Two heavy steel doors close the mouth of a radiation machine, and the patient looks at them. Each needs a clean, light-coloured front.

Measure from the seam where the doors meet. The door's steel front runs from 13 to 490 mm, is 980 mm high, and has outer corners of 200 mm radius. It is flame cut, flat, and free of screws. Beside the seam a stainless strip, 3 mm thick, occupies 12 to 21 mm; your part should finish level with it.

The door slides 460 mm sideways at up to 100 mm/s, behind a fixed steel ring. That ring is only 8 mm in front of the door's steel. Expect wiping with disinfectant, and no load beyond a hand's push. The same part should serve both doors.

The 8 mm to the fixed ring rules out a formed panel with any depth. I use flat 3 mm aluminium 5052: it finishes flush with the stainless strip and leaves 5 mm of running gap.

It is laser cut, painted and glued over its whole face. The steel door backs it, so it needs no ribs, and no screw heads appear in front of the patient.

The outline follows the door 2 mm inside its edge: 976 mm high, from 21.5 to 488 mm off the seam, with 198 mm outer corners. The 2 mm keeps the sheet's edge from catching on anything as the door slides, even where the flame cut is a little off. At the strip, 0.5 mm is left for paint and placing. The shape is the same above and below its middle, so one part turned half round fits the other door.

The part in build123d (millimetres):

```python
"""Door facing."""

from build123d import *

DOOR_HALF = 490
DOOR_R = 200
FACING_T = 3
STRIP_FROM, STRIP_W = 12, 9  # the stainless strip's start, measured from the seam, and its width


def outline(points):
    """A face through corners (x, y) or (x, y, radius)."""
    face = Face(Wire.make_polygon([p[:2] for p in points]))
    for x, y, radius in (p for p in points if len(p) > 2 and p[2]):
        face = face.fillet_2d(radius, [face.vertices().sort_by_distance((x, y, 0))[0]])
    return face if face.normal_at().Z > 0 else -face


def both_sides(points, axis=1):
    """A half outline and its mirror image; axis is the coordinate that changes its sign."""
    return [*points, *(tuple(-v if i == axis else v for i, v in enumerate(p)) for p in reversed(points))]


def door_outline(edge, inset=0):
    return outline(both_sides([(edge, DOOR_HALF - inset), (DOOR_HALF - inset, DOOR_HALF - inset, DOOR_R - inset)]))


with BuildPart() as facing:
    with BuildSketch():
        add(door_outline(STRIP_FROM + STRIP_W + 0.5, 2))
    extrude(amount=FACING_T)

result = facing.part
```
